- Carries a patient lift's moving frame on its ball nut.
- Datum: screw axis, at the top face of the nut's flange. The nut's flange lies under this part and pushes it up.
- Nut: body 36 diameter, rising 41 above the flange. Six M6 clearance holes on a 47 circle, at 45, 90, 135, 225, 270 and 315° from the direction of the column; flange 10 thick.
- Two upright steel plates, one on each side, inner faces 139 apart. Each has two 9 mm holes, 15 above the datum: one 4 in front of the screw axis, one 16 behind it.
- The fixed column's face is 28 behind the axis.
- Load: 1.6 kN in use, 7 kN if the motor stalls.
- Dry, inside a cover. 60 a year.

This is a short beam between two plates, with a large hole in its middle. At 60 a year it is milled from a 6061 block, with no casting or weld to pull the nut out of line.

It is 139 long to fill the gap between the plates, and 50 deep, which leaves 3 mm to the column. Height decides its strength. Beside the 36 bore only 14 mm of width remains. At 7 kN each end carries 3.5 kN, 69.5 mm from the bore's middle, and each half of the flange pushes back about 15 mm from it. That leaves a lever of 54.5 mm: 191 N m on a section 14 x 30, or 91 MPa. That suits 6061-T6, which yields at about 275.

The nut pushes from below, so in use its six M6 screws, in threads 12 deep, only hold it in place. If the frame is caught on its way down, a stall pulls on them with 1.2 kN each, which they carry easily. Each end has two M8 threads, 16 deep. They don't share a stall evenly: of the 3.5 kN at each end, the front screw, 4 from the axis, takes 3.5 x 16/20 = 2.8 kN and the rear one 0.7 kN. At a friction of 0.15 the front one must clamp with 19 kN. A class 8.8 screw gives only about 17, so all four must be class 10.9, tightened to 25 kN.

The part in CadQuery (millimetres):

```python
"""Nut bracket, drawn at its place in the machine: the brief's datum lies at x = 562, y = 0, z = 831. x points to the column, z up."""

import math
import cadquery as cq

SIDES = (-1, 1)  # left, right
PITCH = {3: 0.5, 4: 0.7, 5: 0.8, 6: 1, 8: 1.25, 10: 1.5, 12: 1.75, 20: 2.5}
CORE = {3: 2.5, 4: 3.3, 5: 4.2, 6: 5, 8: 6.8, 10: 8.5, 12: 10.2}  # tap drills
POINT = 0.3  # height of a 118 degree drill point over its diameter


def polar(radius, angle):
    return radius * math.cos(math.radians(angle)), radius * math.sin(math.radians(angle))


def tapped(plane, points, m, depth):
    """Cutters for blind threads along the plane's normal; threads are plain, at their major diameter."""
    d = CORE[m]
    deep = depth + 3 * PITCH[m]
    cutter = (
        cq.Workplane("XZ")
        .polyline([(0, 0), (m / 2, 0), (m / 2, depth), (d / 2, depth), (d / 2, deep), (0, deep + POINT * d)])
        .close()
        .revolve(360, (0, 0, 0), (0, 1, 0))
        .val()
    )
    return cq.Workplane(plane).pushPoints(points).eachpoint(lambda loc: cutter.moved(loc), useLocalCoordinates=True)


LIFT = (-485, 145)  # the lift's travel, down and up from the height drawn here
SPINE_X = (590, 690)
SPINE_W = 80
SEAT_DEPTH = 0.5
SEAT_Y = SPINE_W / 2 - SEAT_DEPTH
GUIDE_HEIGHT = 30  # profile rail, size 20
BLADE_Y = SEAT_Y + GUIDE_HEIGHT
SUPPORT_HEIGHT = 28
SCREW_X = SPINE_X[0] - SUPPORT_HEIGHT
SCREW_TOP = 1027
BUFFER_T = 10
NUT_BODY = 41
NUT_PCD = 47
NUT_Z = SCREW_TOP - BUFFER_T - LIFT[1] - NUT_BODY  # the face of the ball nut's flange
NUT_SCREWS = [polar(NUT_PCD / 2, a) for a in (45, 90, 135, 225, 270, 315)]
BRACKET_H = 30
BRACKET_SCREWS = [(dx, 0) for dx in (-4, 16)]
NUT_BORE = 36

nut_face = cq.Plane(origin=(SCREW_X, 0, NUT_Z), xDir=(1, 0, 0), normal=(0, 0, 1))

bracket = (
    cq.Workplane(nut_face)
    .rect(50, 2 * BLADE_Y)
    .circle(NUT_BORE / 2)
    .extrude(BRACKET_H)
    .cut(tapped(nut_face, NUT_SCREWS, 6, 12))
)

# Blind threads in both ends
for side in SIDES:
    end = cq.Plane(origin=(SCREW_X, side * BLADE_Y, NUT_Z + BRACKET_H / 2), xDir=(1, 0, 0), normal=(0, -side, 0))
    bracket = bracket.cut(tapped(end, BRACKET_SCREWS, 8, 16))

result = bracket
```
